Please design the left half of the rear bumper for a small indoor robot, including the left half of its battery bay. We build ten robots a year. Datum: robot centre at ground level, +y to the rear, +x to the left; the other half starts at x = 0.

The chassis is a bent pan. The chassis floor is at z 19 and its wall's inner face at x 148, ending at y 154. The bend between them has an inside radius of 2 mm. M3 screws rise through the floor at (71.5, 67), (45, 144) and (135, 144). The hatch and a cover lie on top at z 63, with M3 screws at x 29, 72 and 115, y 142. The hatch has a finger notch out to x 18, from y 143.5 rearward.

The battery, 108 x 44 x 36 mm, lies across the floor centred at (0, 103) under a strap. Students lift it out by its ends. Two 3 mm leads run forward from it at about x 63, z 46 to 56.

The wheel has radius 48.5, centre y 103, z 48.5, from x 159 outward. Its motor lies inside the chassis wall, from x 87 outward, on a plate that reaches back to y 128. The corner takes a 150 N knock from behind.

The battery sets the inside. The bay's side wall stands 15.5 mm beyond the battery's end, which leaves room for leads and a finger. A stop only 8 mm high reaches in to 0.5 mm from the battery, so it can't slide and the finger still passes above. The front wall is 3 mm thick, with an opening 22 mm wide from z 40 upward for the leads.

Ten a year suits printed PETG, standing on its floor. Two pockets open downward under 45 degree roofs, so nothing needs support. Six heat-set inserts take the screws from floor and covers.

The guard behind the wheel is 11 mm thick, 44 mm high and 3.5 mm clear of the tread. A 150 N knock at its end bends it to about 8 MPa, which PETG takes easily. The rear edge is notched to match the hatch.

CAD program (CadQuery, mm):

```python
"""Rear bumper left."""

import cadquery as cq

INSERT_D = 4
INSERT_HOLE = 7.5
PAN_Z, PAN_T, PAN_R = 17, 2, 2
FLOOR_Z = PAN_Z + PAN_T
WALL_Z = 63
FRAME_X = 150
BODY_X = 195
POCKET_Y = 155
FACE_Y, GUARD_Y, GUARD_R, BUMPER_Y = 156, 166, 10, 130
STEP_X, STEP_R = (117, 126), 10
SEAM, PRINT_WALL = 0.15, 3
NOTCH_X, NOTCH_Y, NOTCH_R = 18, 143.5, 3
BAY_X, BAY_Y, BAY_WALL, BAY_BOSS = 69.5, 63, 4, 5
LEAD_X, LEAD_W, LEAD_Z = 55, 22, 40  # opening for the battery's leads
STOP_W, STOP_H, STOP_PLAY = 20, 8, 0.5  # a low stop at each end of the battery leaves room above it for a finger
HATCH_SCREW, *REAR_SCREWS = [(x, 142) for x in (29, 72, 115)]
REAR_FEET = [(71.5, 67), (45, 144), (135, 144)]
REAR_HOLLOWS = [(51, 89), (91, 129)]
HOLLOW_Z = 52
BATTERY, BATTERY_Y = (108, 44, 36), 103


def round_off(body, points, radius):
    """Rounds the upright edges of a body that lie nearest to these points."""
    middle = (FLOOR_Z + WALL_Z) / 2
    uprights = body.edges("|Z")
    edges = [uprights.edges(cq.selectors.NearestToPointSelector((*p, middle))).val() for p in points]
    return body.newObject(edges).fillet(radius)


def level(z):
    """A workplane at this height."""
    return cq.Workplane("XY", origin=(0, 0, z))


def bumper_beam():
    """One half of a bumper beam with its wheel guard."""
    inside = FRAME_X - PAN_T - SEAM
    corners = [(SEAM, BUMPER_Y), (inside, BUMPER_Y), (inside, POCKET_Y), (BODY_X, POCKET_Y), (BODY_X, GUARD_Y), (STEP_X[1], GUARD_Y), (STEP_X[0], FACE_Y), (SEAM, FACE_Y)]
    beam = level(FLOOR_Z).polyline(corners).close().extrude(WALL_Z - FLOOR_Z)
    beam = round_off(beam, corners[4:5], GUARD_R)
    return round_off(beam, corners[5:7], STEP_R)


def seat_bumper(body, top, feet):
    """Holes for the inserts, and room for the pan's inside bend."""
    x = FRAME_X - PAN_T
    relief = (
        cq.Workplane("XZ")
        .polyline([(x - PAN_R, FLOOR_Z), (x, FLOOR_Z), (x, FLOOR_Z + PAN_R)])
        .close()
        .extrude(POCKET_Y, both=True)
    )
    return (
        body
        .cut(level(WALL_Z).pushPoints(top).circle(INSERT_D / 2).extrude(-INSERT_HOLE))
        .cut(level(FLOOR_Z).pushPoints(feet).circle(INSERT_D / 2).extrude(INSERT_HOLE))
        .cut(relief)
    )


def gable(middle, half):
    """Outline of a room with a roof that prints without support."""
    return [(middle - half, FLOOR_Z), (middle + half, FLOOR_Z), (middle + half, HOLLOW_Z - half), (middle, HOLLOW_Z), (middle - half, HOLLOW_Z - half)]


def hollow_bumper(body, spans):
    """Pockets from below, with a rib between them."""
    outline = gable((BUMPER_Y + FACE_Y) / 2, (FACE_Y - BUMPER_Y) / 2 - PRINT_WALL)
    for start, end in spans:
        body = body.cut(cq.Workplane("YZ", origin=(start, 0, 0)).polyline(outline).close().extrude(end - start))
    return body


height = WALL_Z - FLOOR_Z

notch = (
    level(FLOOR_Z)
    .center(0, GUARD_Y)
    .rect(2 * NOTCH_X, 2 * (GUARD_Y - NOTCH_Y))
    .extrude(height)
    .edges("|Z")
    .fillet(NOTCH_R)
)
bumper = round_off(bumper_beam().cut(notch), [(NOTCH_X, FACE_Y)], NOTCH_R)

bay = (
    level(FLOOR_Z)
    .polyline([(SEAM, BAY_Y), (BAY_X + BAY_WALL, BAY_Y), (BAY_X + BAY_WALL, BUMPER_Y), (BAY_X, BUMPER_Y), (BAY_X, BAY_Y + PRINT_WALL), (SEAM, BAY_Y + PRINT_WALL)])
    .close()
    .extrude(height)
)
boss = level(FLOOR_Z).pushPoints(REAR_FEET[:1]).circle(BAY_BOSS).extrude(height)

face, top = BATTERY[0] / 2 + STOP_PLAY, FLOOR_Z + STOP_H
stop = (
    cq.Workplane("XZ", origin=(0, BATTERY_Y, 0))
    .polyline([(face, FLOOR_Z), (BAY_X, FLOOR_Z), (BAY_X, top), (face + 1, top), (face, top - 1)])
    .close()
    .extrude(STOP_W / 2, both=True)
)
bumper = bumper.union(bay).union(boss).union(stop)

bumper = hollow_bumper(bumper, REAR_HOLLOWS)
bumper = seat_bumper(bumper, [HATCH_SCREW, *REAR_SCREWS], REAR_FEET)

leads = level(LEAD_Z).center(LEAD_X, BAY_Y).rect(LEAD_W, 3 * PRINT_WALL).extrude(WALL_Z)
result = bumper.cut(leads)
```
